On the back of the hand, a pull line from a prosthetic finger has to be anchored to a wrist bracelet. Design the piece between them. Measure from its finger end.

- **Line:** 0.6 mm braid, rated pull 45 N, with hard grips to 100 N. It enters at the finger end, in line with the piece when the hand is open, and swings 83° toward the palm as the knuckle bends, thousands of times.
- **Bracelet:** 3 mm cord, centred 80 mm from the finger end. The wearer joins the piece to it and frees it with one hand.
- **Skin:** the piece lies on it all day, so no sharp edges.

The clinic tries the line's length on the wearer and then fixes it for good, but must be able to change it later with small hand tools. About 30 mm of spare line stays with the piece. Build rate: 100 a year.

Everything here follows the pull, so the link is PLA, filament printed lying on a flat with its layers along the line. It is a hexagonal rod, 6.8 mm across flats and 85.5 mm long. The bore and the screw's pilot are drilled afterwards.

The line enters by a trumpet mouth of 3 mm radius: 45 / (3 × 0.6) = 25 MPa as it swings. A set screw 7 mm in holds it while the length is tried. A 2.6 mm stopper knot then seats in a cup behind the screw, over a 1 mm bore. It bears the whole pull at 10 MPa, or 22 MPa at 100 N. Two windows in the underside give access to the knot and to the spare line, which lies in a 2.4 mm bore between them.

The hook's eye is 3.2 × 3.8 mm with a 2.2 mm mouth, so the 3 mm cord snaps in. The back beside the eye is 6.7 mm deep. The skin sets the edges. The nose is rounded, and so is the hook's tip, to 0.4 mm: cut plainly, it would be a 65° edge facing the skin. The screw's hole is countersunk, since a straight bore would meet the facets at down to 60°. The windows' long edges are chamfered to corners of 120°, where a chamfer square to the facets would leave 90°.

The hook's eye and mouth come off the printer with square edges. The tip's round misses the last 0.9 mm at each side, where the head curves away, and leaves edges of down to 53° there. After drilling, these edges and the corners that the chamfers leave are rounded to about 0.4 mm with a needle file and fine paper, on every link before it is worn. At 100 a year that is bearable handwork. Only the edges are filed: the mouth keeps its 2.2 mm between them, which holds the cord. A nylon stocking drawn over the link catches on any burr that was missed, but can slide over a clean square edge, so each edge is also looked at and felt with a fingertip.

The model, in build123d:

```python
"""Wrist link. From its nose down -z, with a ridge of the hexagon toward the back."""

import math
from build123d import *

LEAD_IN = 0.3
SOFT_PLAY = 0.05  # between a soft piece and its seat
TENDON_D = 0.6  # braided line of 100 lb
TENDON_TUNNEL = 1.5
TENDON_KNOT_D = 2.6
ELASTIC_TUNNEL = 2
GROOVE_EASE = 0.1  # a groove is this much wider than its tunnel
SCREW_PILOT = 2.1  # for an M2.5 x 5 set screw: 0.85 d, clear of its root of 1.95; the screw forms its thread before the line goes in, so that the clamping can be felt
RELIEF_D, RELIEF_LENGTH = 2.8, 1.5  # round the screw's point; its flat floor is the cord's seat, level with the tunnel's wall
DRIVER_BORE = 2.8
LINK_FLATS = 6.8
LINK_RIDGE = 0.6  # the blunted ridge along the back and the underside
LINK_LENGTH = 85.5
NOSE_ROUND, NOSE_ARCH = 2, 3.5  # radii of its nose: all round, and from flank to flank
LINK_BORE, LINK_BORE_Y = 1, -1.5  # toward the back, which leaves room for the mouth on the palm side
TRUMPET_R = 3  # the mouth over which the tendon swings through 83 degrees: 25 MPa at the rated pull
LINK_SCREW, LINK_SCREW_Y = 7, 3  # along the link, and the mouth of its pilot hole in the underside
LINK_WINDOWS = ((12.5, 22), (53, 61))
WINDOW_WIDTH, WINDOW_FLOOR = 3, -1.3
WINDOW_CHAMFER_Y, WINDOW_FLARE = 2.5, 60  # their edges lie on the skin: a chamfer at this angle to the wall leaves corners of 120 degrees along the facets
STORE_D = 2.4
HOOK_NECK, HOOK_TAPER, HOOK_WIDTH = 9, 4.5, 5.4
HOOK_EDGE, HOOK_ROUND = 1.1, 2.5
HOOK_FROM_END = 5.8
HOOK_R, HOOK_BACK = 5.9, -4.3  # the head's depth
HOOK_EYE, HOOK_EYE_LENGTH, HOOK_DROP = 3.2, 3.8, 4  # an oval eye beside a back 6.7 deep: 15 MPa at the rated pull
HOOK_MOUTH, HOOK_SLANT, HOOK_FLARE = 2.2, 35, 1.5  # the mouth snaps over the cord, and flares from a point this far out of the eye's centre
HOOK_TIP_R, HOOK_TIP_Y, HOOK_TIP_RISE = 0.4, 7.15, 1.91  # the round on the hook's tip, and its centre, which lies this far from the eye's toward the nose
LINK_CORNER = LINK_FLATS / math.sqrt(3)
HOOK_FLANK = HOOK_WIDTH - LINK_FLATS / 2
EYE_Z = HOOK_FROM_END - LINK_LENGTH
FROM_BOTTOM = (Align.CENTER, Align.CENTER, Align.MIN)
LINK_TENDON_KNOT = (0, WINDOW_FLOOR, -LINK_WINDOWS[0][0])
ELASTIC_SEAT, TENDON_SEAT, LINK_SEAT = ((d + GROOVE_EASE) / 2 for d in (ELASTIC_TUNNEL, TENDON_TUNNEL, LINK_BORE))
LINK_CLAMP = (Vector(0, LINK_BORE_Y - LINK_SEAT, -LINK_SCREW), Vector(0, 1, 0), LINK_SEAT - LINK_BORE_Y + LINK_SCREW_Y)


def pointing(at, way):
    return Location(Plane(at, z_dir=way))


def bore(at, along, d, depth):
    with Locations(pointing(at, along)):
        Cylinder(d / 2, depth, align=FROM_BOTTOM, mode=Mode.SUBTRACT)


def lead_in(at, along, d):
    """Chamfers the mouth of a bore."""
    with Locations(pointing(at, along)):
        Cone(d / 2 + LEAD_IN, d / 2 - LEAD_IN, 2 * LEAD_IN, align=FROM_BOTTOM, mode=Mode.SUBTRACT)


def clamp(seat, way, mouth):
    """Cuts the seat, the relief and the pilot hole of a set screw."""
    bore(seat, way, RELIEF_D, RELIEF_LENGTH)
    bore(seat, way, SCREW_PILOT, mouth)
    lead_in(seat + way * mouth, -way, SCREW_PILOT)


def link_section(z, flank, back, palm, facet, rounding):
    """Across the link: a flat to print on, a flank, and four facets (across, deep) that blend into the back and the underside."""
    flat, (across, deep) = -LINK_FLATS / 2, facet
    with BuildSketch(Plane.XY.offset(z)) as section:
        with BuildLine():
            Polyline((flat, back + deep), (flat + across, back), (flank - across, back), (flank, back + deep),
                     (flank, palm - deep), (flank - across, palm), (flat + across, palm), (flat, palm - deep), close=True)
        make_face()
        fillet(section.vertices().group_by(Axis.Y)[0] + section.vertices().group_by(Axis.Y)[-1], rounding)
    return section.sketch


neck, hook_y, hook_z = HOOK_NECK - LINK_LENGTH, HOOK_BACK + HOOK_R, HOOK_R - LINK_LENGTH
across, slope = (LINK_FLATS - LINK_RIDGE) / 2, math.tan(math.radians(30))
ridge = LINK_CORNER - LINK_RIDGE / 2 * slope
rod = link_section(neck + HOOK_TAPER, LINK_FLATS / 2, -ridge, ridge, (across, across * slope), LINK_RIDGE)
head = link_section(neck, HOOK_FLANK, HOOK_BACK, hook_y + HOOK_R, (HOOK_EDGE, HOOK_EDGE), HOOK_ROUND)
with BuildPart() as link:
    # The rod runs out into a round-ended head, which narrows on one side only, so that the link prints lying on the other.
    extrude(rod, -neck - HOOK_TAPER, dir=(0, 0, 1))
    loft([rod, head], ruled=True)
    extrude(head, neck - hook_z, dir=(0, 0, -1))
    end = split(Pos(0, 0, hook_z - neck) * head, Plane.XZ.offset(-hook_y), mode=Mode.PRIVATE)
    revolve(end, Axis((0, hook_y, hook_z), (1, 0, 0)), 180)

    # The nose is arched between the flanks, and stays full on the palm side, where the tendon bears.
    with BuildSketch(Plane.XZ):
        Rectangle(2 * LINK_FLATS, NOSE_ARCH, align=(Align.CENTER, Align.MAX))
        RectangleRounded(2 * LINK_CORNER, 3 * NOSE_ARCH, NOSE_ARCH, align=(Align.CENTER, Align.MAX), mode=Mode.SUBTRACT)
    extrude(amount=LINK_FLATS, both=True, mode=Mode.SUBTRACT)
    with BuildSketch(Plane.XZ):
        with BuildLine():
            nose = TangentArc((LINK_CORNER - NOSE_ROUND, 0), (LINK_CORNER, -NOSE_ROUND), tangent=(1, 0))
            Polyline(nose @ 1, (LINK_CORNER, 0), nose @ 0)
        make_face()
    revolve(axis=Axis.Z, mode=Mode.SUBTRACT)

    # The hook's eye and its mouth; their edges are rounded to 0.4 with a needle file after printing
    with BuildSketch(Plane.YZ):
        with Locations((HOOK_DROP, EYE_Z)):
            Ellipse(HOOK_EYE / 2, HOOK_EYE_LENGTH / 2)
        with Locations(Location((HOOK_DROP, EYE_Z), -HOOK_SLANT)):
            Rectangle(HOOK_MOUTH, 2 * LINK_FLATS, align=(Align.CENTER, Align.MIN))
            with Locations((0, HOOK_FLARE)):
                Triangle(a=2 * LINK_FLATS, b=2 * LINK_FLATS, C=60, rotation=180, align=(Align.CENTER, Align.MAX))
    extrude(amount=LINK_FLATS, both=True, mode=Mode.SUBTRACT)

    # The hook's tip is rounded, since it faces the skin; its last 0.9 at each side is left to the file.
    with BuildSketch(Plane.YZ):
        with Locations((HOOK_TIP_Y, EYE_Z + HOOK_TIP_RISE)):
            Rectangle(1, 1, align=(Align.MIN, Align.MIN))
            Circle(HOOK_TIP_R, mode=Mode.SUBTRACT)
    extrude(amount=LINK_FLATS, both=True, mode=Mode.SUBTRACT)

    # Two windows in the underside, and the bore between them that stores the tail
    for y, flare in ((WINDOW_FLOOR, 0), (WINDOW_CHAMFER_Y, -WINDOW_FLARE)):
        with BuildSketch(Plane.ZX.offset(y)):
            for start, end in LINK_WINDOWS:
                with Locations((-(start + end) / 2, 0)):
                    RectangleRounded(end - start, WINDOW_WIDTH, TENDON_D)
        extrude(amount=LINK_CORNER - y, taper=flare, mode=Mode.SUBTRACT)
    (cup_z, store_from), (store_to, _) = LINK_WINDOWS
    bore((0, 0, TENDON_D - store_from), (0, 0, -1), STORE_D, store_to - store_from + 2 * TENDON_D)

    # The tendon runs straight from the trumpet mouth, under its screw, to the cup of its knot.
    throat, cup = LINK_BORE / 2, TENDON_KNOT_D + 2 * SOFT_PLAY
    with BuildSketch(Plane.XZ.offset(-LINK_BORE_Y)):
        with BuildLine():
            trumpet = TangentArc((throat + TRUMPET_R, 0), (throat, -TRUMPET_R), tangent=(-1, 0))
            Polyline(trumpet @ 1, (throat, -cup_z), (0, -cup_z), (0, 0), trumpet @ 0)
        make_face()
    revolve(axis=Axis((0, LINK_BORE_Y, 0), (0, 0, 1)), mode=Mode.SUBTRACT)
    with BuildSketch(Plane.XZ.offset(-WINDOW_FLOOR)):
        with Locations((0, -cup_z - cup / 2)):
            SlotCenterToCenter(cup, cup, rotation=90)
        split(bisect_by=Plane.YZ)
    revolve(axis=Axis(LINK_TENDON_KNOT, (0, 0, 1)), mode=Mode.SUBTRACT)
    clamp(*LINK_CLAMP)
    # The driver's way in is countersunk, since its rim lies on the skin.
    sink = LINK_CORNER - LINK_SCREW_Y
    with Locations(pointing((0, LINK_SCREW_Y, -LINK_SCREW), (0, 1, 0))):
        Cone(DRIVER_BORE / 2, DRIVER_BORE / 2 + sink, sink, align=FROM_BOTTOM, mode=Mode.SUBTRACT)

result = link.part
```
